Design the conductor of a two-pole induction rotor: bars joined by a ring at each end, formed inside a finished core of steel sheets.

The core is 39.4 mm in diameter and 140 mm long. It has 18 closed slots from radius 12.0 to 18.9 mm, each of 17.4 mm² and skewed by 15 degrees over the length. A slot is only 1.9 mm wide at its inner end and must fill completely.

Beyond the core, a shaft collar of 20 mm diameter stands in the middle at one end. Fixed insulation surrounds the rotor at radius 20.7 mm. Axially there is 20 mm free at each end. Rated torque is 1.85 N m at about 2,800 rpm, in oil. With two poles and 18 bars, a ring carries 2.9 times the current of one bar. Quantity: 20,000 a year.

Bars and rings have to be one piece of metal without joints, so the cage is die-cast through the core. The metal is pure aluminium (99.7%, about 35 MS/m), the usual one for cast rotors. A380 runs more easily into long slots that are only 1.9 mm wide at one end, but it conducts less than half as well, and a cage in A380 would miss its rated speed. With a peak field of about 0.6 T in the air gap, 1.85 N m takes about 88 A in each bar. At 13 MS/m the cage would then turn about 95 W of the 581 W that cross the gap into heat. That is 16% slip, or about 2,500 rpm instead of 2,800. At 35 MS/m the same sections lose 95 x 13 / 35, about 35 W. That is 6% slip with the cage cold and about 7% with it warm, or about 2,800 rpm. The price is in the casting: pure aluminium fills narrow slots less readily and shrinks more as it sets. So the core goes into the die hot, and the die is vented at the ring that fills last.

The bars fill the core's slots. The end rings reach from radius 10.5 to 19.2 mm and are 12 mm high, about 100 mm² in section. That is 5.7 times a bar's 17.4 mm² for 2.9 times its current, so the rings run at half the bars' current density.

The inner radius clears the shaft's collar by 0.5 mm, and the outer one stays 1.5 mm from the fixed insulation. The rings lean by 0.3 mm outside and 0.5 mm inside over their height, so that they leave the die.

CAD program (CadQuery, mm):

```python
"""Rotor cage. Cast in the core, in pure aluminium (99.7%)."""

from math import cos, radians, sin
import cadquery as cq

CORE_L = 140
SLOTS = 24
BARS, BAR_CENTRES, ROTOR_TOOTH, END_RING_R, END_RING_H = 18, (13, 17.25), 2.6, (10.5, 19.2), 12
SKEW = 360 / SLOTS


def section(points):
    """Half section through (radius, z) points."""
    return cq.Workplane("XZ").polyline(points).close()


def rotor_bar():
    """Deep drop-shaped bars between parallel teeth keep the slip near 7% in pure aluminium; they are skewed by one stator slot."""
    lean, flank, tips = radians(180 / BARS), [], []
    for centre, way in zip(BAR_CENTRES, (-1, 1)):
        r = centre * sin(lean) - ROTOR_TOOTH / 2
        flank.append((centre - r * sin(lean), r * cos(lean)))
        tips.append((centre + way * r, 0))
    (x0, y0), (x1, y1) = flank
    return (
        cq.Workplane("XY")
        .moveTo(x0, -y0)
        .threePointArc(tips[0], (x0, y0))
        .lineTo(x1, y1)
        .threePointArc(tips[1], (x1, -y1))
        .close()
        .twistExtrude(CORE_L, SKEW)
    )


inner, outer = END_RING_R
cage = cq.Workplane("XY")
for z, h in ((0, -END_RING_H), (CORE_L, END_RING_H)):
    ring = section([(inner, z), (outer, z), (outer - 0.3, z + h), (inner + 0.5, z + h)])
    cage = cage.add(ring.revolve(360, (0, 0, 0), (0, 1, 0)))
cage = cage.combine()

bar = rotor_bar()
for i in range(BARS):
    cage = cage.union(bar.rotate((0, 0, 0), (0, 0, 1), i * 360 / BARS))

result = cage
```
